The rear bearing of our servo motor sits in an aluminium bracket that reaches 110 °C. Its outer ring must be free to slide along the axis as the shaft grows, yet never get loose. Design the seat between ring and bracket.

Zero is the front face of the bracket's hub, and depth counts to the rear. The hub's bore is 57 mm and 16.4 mm deep, ending at a lip with a 42 mm opening. The bearing is a 6205, 52 mm outside, and lies from 1 mm in front of zero to 14 mm deep. A wave washer of 51.6 mm outside fills the rest, down to the lip, and must be guided too. An insulating disc, 0.8 mm thick with a 57.5 mm bore, lies on the hub's front face and needs something to keep it there. The radial load is about 600 N. Yearly need: 10,000.

Aluminium grows about 0.05 mm more than a steel ring over this diameter between 20 and 110 °C. A bearing fitted straight into the bracket would rattle when hot, so the seat is a steel sleeve that grows with the bearing.

It is C45, turned from tube and ground. The outside is 57.09 mm, a shrink fit of 0.09 mm, of which 0.04 mm is left at 110 °C. The bore is 52.02 mm, so the ring slides with 0.02 mm of play, and a little more when the hot bracket squeezes less. It is finished after shrinking, because the bracket squeezes it. The wall of 2.5 mm follows from the two diameters.

A collar 63 mm across and 1.5 mm thick traps the insulating disc against the hub. Behind it the sleeve runs 16.9 mm and stops 0.3 mm short of the lip, so the collar seats first. The bore also guides the wave washer. It has a 20 degree lead-in at the mouth, and the outside is tapered at the far end for entry.

The part in build123d (millimetres):

```python
"""Bearing sleeve.

z points to the rear from the collar's rear face, which lies on the insulating disc, 0.8 in front of the hub's front face.
"""

from build123d import *

FLANGE_T = 12
HOUSING_L = 84
REGISTER_DEPTH = 7.5
LEAD_IN = 0.5
REAR_BEARING = (25, 52, 15)
REAR_BEARING_Z = 248
SEAT_D, SEAT_FIT, SEAT_COLLAR_D, SEAT_COLLAR_T = 57, 0.09, 63, 1.5  # steel sleeve in which the rear bearing floats; still 0.04 tight at 110 C
GUARD_T = 0.8
WAVE_ROOM = 2.4
FLOAT_FIT = 0.02
SHEET_T, SHEETS = 0.5, 260  # the stack is gauged under the press, and sheets are added or left out until it is within 0.25 of its length
STACK_L = SHEET_T * SHEETS
END_PLATE_T = 4
STACK_Z = FLANGE_T + HOUSING_L + END_PLATE_T
STACK_END_Z = STACK_Z + STACK_L
BRACKET_Z = STACK_END_Z + END_PLATE_T
GUARD_Z = REAR_BEARING_Z + 1 - GUARD_T


def section(corners, plane=Plane.XZ):
    """A half section through the axis, from (radius, z) or (radius, z, fillet)."""
    with BuildSketch() as half:
        Polygon(*[c[:2] for c in corners], align=None)
        for r, z, radius in (c for c in corners if len(c) > 2):
            fillet(half.vertices().sort_by_distance((r, z, 0))[0], radius)
    return plane * half.sketch


def register(bore, z, way=1, depth=REGISTER_DEPTH):
    """The half section of a turned bore with a 20 degree lead-in, from its mouth at z."""
    return section([(0, z), (bore / 2 + 0.4, z), (bore / 2, z + way * 1.1), (bore / 2, z + way * depth), (0, z + way * depth)])


REAR_SEAT_END = REAR_BEARING_Z + REAR_BEARING[2] + WAVE_ROOM - BRACKET_Z
SEAT_BORE, SEAT_L = REAR_BEARING[1] + FLOAT_FIT, BRACKET_Z + REAR_SEAT_END - GUARD_Z - 0.3
SEAT_OUTSIDE = [((SEAT_D + SEAT_FIT) / 2 - LEAD_IN, SEAT_L), ((SEAT_D + SEAT_FIT) / 2, SEAT_L - 1.5), ((SEAT_D + SEAT_FIT) / 2, 0), (SEAT_COLLAR_D / 2, 0), (SEAT_COLLAR_D / 2, -SEAT_COLLAR_T)]

with BuildPart() as sleeve:
    revolve(section([(0, SEAT_L), *SEAT_OUTSIDE, (0, -SEAT_COLLAR_T)]))
    revolve(register(SEAT_BORE, -SEAT_COLLAR_T, depth=SEAT_COLLAR_T + SEAT_L), mode=Mode.SUBTRACT)

result = sleeve.part
```
